Bus wires leave a robot joint through a turning tube on its axis. They must be tied there, so that neither twist nor pull reaches the plugs on the circuit board.

Requirements, with the datum on the axis at the board's top:
- Hold a cable tie 22 mm up, with the middle of the bundle, 2.7 or 4.3 mm thick, within 1.5 mm of the axis.
- Fix to two M3 points at x = -35, y = ±35 mm. The screws go on through the board.
- The turning tube has a bush, Ø24, that rises 1 mm above the board. Do not touch it.
- Leave 4 mm free over the board for its parts, except at the screws.
- The wires twist by a full turn each way and may be pulled up or down.
- Insulating. 6,000 a year.

The tie point lies over a turning tube, so the post has to reach in from the side. Two 7 mm wide legs run from the screws to a stem beside the axis. Round feet lift them 4 mm, which clears the board's parts and leaves 3 mm over the bush.

At the tie, the stem's face stands 2.7 mm from the axis. The middle of the thick bundle then lies 0.6 mm off the axis, and that of the thin one 1.4 mm. The tie sits round a neck 5 mm wide and 3 mm high. Two shoulders below and a hook above stop it from sliding either way.

Glass-filled PBT insulates and is stiff enough for 3 mm walls. At this number it is moulded. The stem leans back by 1° and its flanks by 4°. The legs are cut open under the hook, so the mould forms the hook without a slide.

CAD program (FreeCAD, mm):

```python
"""Arm tie post."""

import math
import FreeCAD as App
import Part
from FreeCAD import Vector

CLEARANCE = {2.5: 2.9, 3: 3.4, 4: 4.5, 5: 5.5, 6: 6.6, 8: 9, 10: 11}
TIE_WALL, TIE_LEG, TIE_OFFSET, TIE_DRAFT = 3, 7, 2.4, 1  # tie posts: thickness, width of the legs, from the axis to the post
TIE_NECK, TIE_HOOK, TIE_FLANK = (5, 3), (1.5, 2), 4  # width and height of the tie's seat; reach and height of the hook over it; lean of its flanks, where the mould shuts


class TiePost:
    """It stands on two legs beside a joint's axis, where the bus wires are tied to it"""
    r = 49.5  # from the axis to its screws
    m = 3
    tie = 22  # height of the tie
    lift = 4  # room under its legs, for a board's parts


def cos(degrees):
    return math.cos(math.radians(degrees))


def sin(degrees):
    return math.sin(math.radians(degrees))


def tan(degrees):
    return math.tan(math.radians(degrees))


def circle(r, count, z=0, start=0):
    return [Vector(r * cos(start + 360 * k / count), r * sin(start + 360 * k / count), z) for k in range(count)]


def polygon(points):
    return Part.Face(Part.makePolygon(points + points[:1]))


def slot(a, b, width):
    """A slot's face, with its round ends centred on a and b."""
    along = (b - a).normalize() * (width / 2)
    across = Vector(-along.y, along.x, 0)
    return Part.Face(Part.Wire([
        Part.LineSegment(a + across, b + across).toShape(),
        Part.Arc(b + across, b + along, b - across).toShape(),
        Part.LineSegment(b - across, a - across).toShape(),
        Part.Arc(a - across, a - along, a + across).toShape(),
    ]))


def tie_post_spots(p, z):
    return circle(p.r, 4, z, 135)[:2]


def on_tie_post(p, behind, z):
    """A corner of a tie post's outline, so far behind its face; the post leans back by its draft."""
    return -TIE_OFFSET - behind - (z - p.lift) * sin(TIE_DRAFT), z


def tie_post_flanks(p):
    root = TIE_NECK[0] + 2 * (p.tie - TIE_NECK[1] / 2 - p.lift) * sin(TIE_FLANK)
    height = p.tie + TIE_NECK[1]
    low, high = root / 2, root / 2 - height * tan(TIE_FLANK)
    return polygon([
        Vector(0, -low, p.lift),
        Vector(0, low, p.lift),
        Vector(0, high, p.lift + height),
        Vector(0, -high, p.lift + height),
    ])


p = TiePost()

(neck, band), (reach, thick) = TIE_NECK, TIE_HOOK
hook, top = p.tie + band / 2, p.tie + band / 2 + thick
outline = (0, p.lift), (0, top), (TIE_WALL + reach, top), (TIE_WALL + reach + 0.1, hook), (TIE_WALL, hook), (TIE_WALL, p.lift)
corners = [on_tie_post(p, *corner) for corner in outline]
flanks = tie_post_flanks(p).extrude(Vector(-p.r, 0, 0))
stem = polygon([Vector(x, -neck, z) for x, z in corners]).extrude(Vector(0, 2 * neck, 0))
stem = stem.common(flanks)

legs = []
for side, foot in zip((1, -1), tie_post_spots(p, p.lift)):
    inner = Vector(-TIE_OFFSET - TIE_LEG / 2 - 0.5, side * neck, p.lift)
    legs.append(slot(inner, foot, TIE_LEG).extrude(Vector(0, 0, TIE_WALL)))

# The wall narrows along the wedge's y, which is then turned upright
height = hook - band - p.lift
inset = height * tan(TIE_DRAFT)
back, front = -TIE_OFFSET - TIE_WALL, -TIE_OFFSET
wall = Part.makeWedge(back, 0, -neck, -neck + inset, back + inset,
                      front, height, neck, neck - inset, front - inset)
wall.Placement = App.Placement(Vector(0, 0, p.lift), App.Rotation(Vector(1, 0, 0), 90))

post = legs[0].multiFuse([legs[1], wall]).removeSplitter()
post = post.cut(flanks)  # open under the hook
feet = [Part.makeCone(TIE_LEG / 2 - 0.4, TIE_LEG / 2 - 0.3, p.lift, spot) for spot in tie_post_spots(p, 0)]
post = post.multiFuse([stem] + feet).removeSplitter()
for spot in tie_post_spots(p, -1):
    post = post.cut(Part.makeCylinder(CLEARANCE[p.m] / 2, p.lift + TIE_WALL + 2, spot))

result = post
Part.show(result)
```
